One phase of a 63 A busbar links three breaker terminals, running lowest of three stacked conductors. Measure forward and up from the middle of its main run's back edge, at mid-thickness.

- M4 terminals at -54, 0 and +54 mm along the row, screws 22.2 forward. Blades: middle plane 5.95 up, tips 27.6 forward, at most 8.2 wide, 1.21 thick, slot 4.5.
- Another phase's blade, 8.2 wide, lies 13.5 mm from each, on its negative side. Keep 5.5 mm of air.
- The conductors above cover 0 to 8.3 forward, the nearer with its underside 1.5 up. Keep 0.8 mm away.
- A plastic block encloses the run from 0.85 behind to 10.05 forward. Its tool must grip flat copper just outside, at least every 27 mm.
- All bends end before 16.4 forward, where the insulation stops.
- A leaning hand can put 26 N on one blade, 16.7 mm behind its screw.
- 100,000 a year.

A single stamping carries 63 A without joints. The terminals set the strip at 1.21 mm, in copper ETP of temper R290. A spine 8.3 mm wide gives 10 mm², or 6.3 A/mm². The 5 mm necks are short and run at 10.4.

The necks stay flat to 10.8 mm, which leaves 0.75 mm for the tool to grip. They are 54 mm apart, so two ears on the back edge halve the spacing to 27.

The 5.95 mm rise must fit before 16.4. With a 1.5 mm inside radius, a 60 degree crank would end at 16.7, so it is 80 degrees and ends at 15.4.

Full blades would leave 5.3 mm of air. Taking 0.5 mm off each prong on the negative side gives 5.8.

The copper can't take the hand load alone: 26 × 16.7 / 0.78 mm³ is about 557 MPa against a yield of 250. The terminal fixes the blade, so about 11.7 N per fork is the limit. It also sets the blade's thickness, width and slot, so the load has to go past the copper.

The housing's designer is asked for a plastic rest on the panel for each blade, good for 26 N, with a 5 mm pad under the housing, centred 16.7 mm behind the screw. Its height adjusts: it is raised until it just touches once the terminals are tight, then locked. The hand then bears straight down on the rest.

A fixed rest could stop short. Bending between screw and insulation, the blade yields once it sinks 11.7 × (16.7³ − 10.9³) / (3 × 120,000 MPa × 0.74 mm⁴), or 0.15 mm, at the rest. A gap of 0.05 mm would leave it at a third of yield. With the rests the hand load is met; without them it is not. The housing doesn't have them yet, so for now it is not met.

CAD program (build123d, mm):

```python
"""Conductor L3; forward is -Y. FORK_Z and CARRIER_Z count from the underside of the plastic housing round it, DEPTH and SPINE_BACK from the housing's back."""

from math import radians, tan
from build123d import *

TAP_PITCH = 54
TAPS = (-TAP_PITCH, 0, TAP_PITCH)
L1, L2, L3 = PHASES = (-1, 0, 1)
FORK_W, SLOT_W, NECK_W = 8.2, 4.5, 5
FORK_TRIM = 0.5  # off the prong on each fork's negative side: 5.8 of air between phases
FORK_L, SHOULDER_L, SCREW_IN = 8.8, 0.8, 5.4  # SCREW_IN: the screw's axis from the tips
TIP_W, TIP_L, TIP_R, TRIMMED_TIP_R = 0.3, 0.9, 0.8, 0.5  # lead-in of the prongs
TIP_EASE = 0.2  # the tips' edges are broken by tumbling, not coined
ROLL_W, ROLL_H = 0.5, 0.15  # the punch rolls the upper edge of each slot's root
FORK_Z = 8.35  # middle plane of the forks
LENGTH, DEPTH, HEIGHT = 152, 30.2, 9.8  # DEPTH is over the forks
DRAFT = 1
COPPER, COPPER_R = 1.21, 0.7  # stock strip; radius of the outline's corners
SPINE_W, SPINE_L = 8.3, 115  # 10 mm2
SPINE_BACK, LEVEL_PITCH = 2.6, 2.1  # 0.89 of seamless resin between phases
EAR_W, EAR_L = 3, 1.6  # the carrier's mould clamps each spine by these and by its necks
EARS = (-TAP_PITCH / 2, TAP_PITCH / 2)
CRANK_AT, BEND_R, CRANK_ANGLE = 10.8, 1.5, {L1: 30, L2: 60, L3: 80}
FORK_REACH = DEPTH - SPINE_BACK
CARRIER_Z = 4.5
SIDES = (-1, 1)
BACK = (Align.CENTER, Align.MAX)


def lean(length, angle=DRAFT):
    return length * tan(radians(angle))


def level(phase):
    """Height of a spine's middle plane in the housing."""
    return CARRIER_Z - phase * LEVEL_PITCH


def prong(phase, side, reach=FORK_REACH):
    """Half a fork as two rows of corners (x, y, radius): from the spine out to the tip, and from the screw out to the tip."""
    neck, inner, outer = NECK_W / 2, SLOT_W / 2, FORK_W / 2 - (FORK_TRIM if side == -phase else 0)
    tip_r = TRIMMED_TIP_R if side == -phase else TIP_R
    flank = [(neck, -SPINE_W, COPPER_R), (neck, FORK_L - reach, COPPER_R), (outer, FORK_L - SHOULDER_L - reach, COPPER_R),
             (outer, TIP_L - reach, COPPER_R), (outer - TIP_W, -reach, tip_r)]
    slot = [(inner, SCREW_IN - reach, 0), (inner, TIP_L - reach, COPPER_R), (inner + TIP_W, -reach, tip_r)]
    return [[(side * x, y, r) for x, y, r in row] for row in (flank, slot)]


phase = L3

rise, angle = FORK_Z - level(phase), CRANK_ANGLE[phase]
knee = CRANK_AT + lean(BEND_R + COPPER / 2, angle / 2)
root = SPINE_L / 2 - TAP_PITCH
(left, left_slot), (right, right_slot) = (prong(phase, side) for side in SIDES)
corners = [(0, 0, 0), (-root, -SPINE_W, 0), *left, *left_slot[::-1], *right_slot, *right[::-1], (root, -SPINE_W, 0)]
with BuildSketch() as fork:
    with BuildLine():
        FilletPolyline([(x, y) for x, y, _ in corners], radius=[r for _, _, r in corners], close=True)
    make_face()
    with Locations((0, SCREW_IN - FORK_REACH)):
        Circle(SLOT_W / 2, mode=Mode.SUBTRACT)
with BuildPart() as comb:
    with BuildSketch(Plane.YZ):
        with BuildLine():
            FilletPolyline((EAR_L, 0), (-knee, 0), (-knee - lean(rise, 90 - angle), rise), (-FORK_REACH, rise), radius=BEND_R + COPPER / 2)
        trace(line_width=COPPER)
    extrude(amount=LENGTH / 2, both=True)
    fillet(comb.edges().filter_by(Axis.X).group_by(Axis.Y)[0], TIP_EASE)
    with BuildSketch() as plan:
        Rectangle(SPINE_L, SPINE_W, align=BACK)
        with Locations([(x, EAR_L) for x in EARS]):
            Rectangle(EAR_W, EAR_L, align=BACK)
        fillet(plan.vertices().group_by(Axis.Y)[1].sort_by(Axis.X)[1:-1], COPPER_R)
        with Locations([(tap, 0) for tap in TAPS]):
            add(fork.sketch)
    extrude(amount=HEIGHT, both=True, mode=Mode.INTERSECT)
    with Locations([(tap, SCREW_IN - FORK_REACH, rise + COPPER / 2 - ROLL_H) for tap in TAPS]):
        Cone(SLOT_W / 2 - ROLL_W, SLOT_W / 2 + ROLL_W, 2 * ROLL_H, mode=Mode.SUBTRACT)

result = comb.part
```
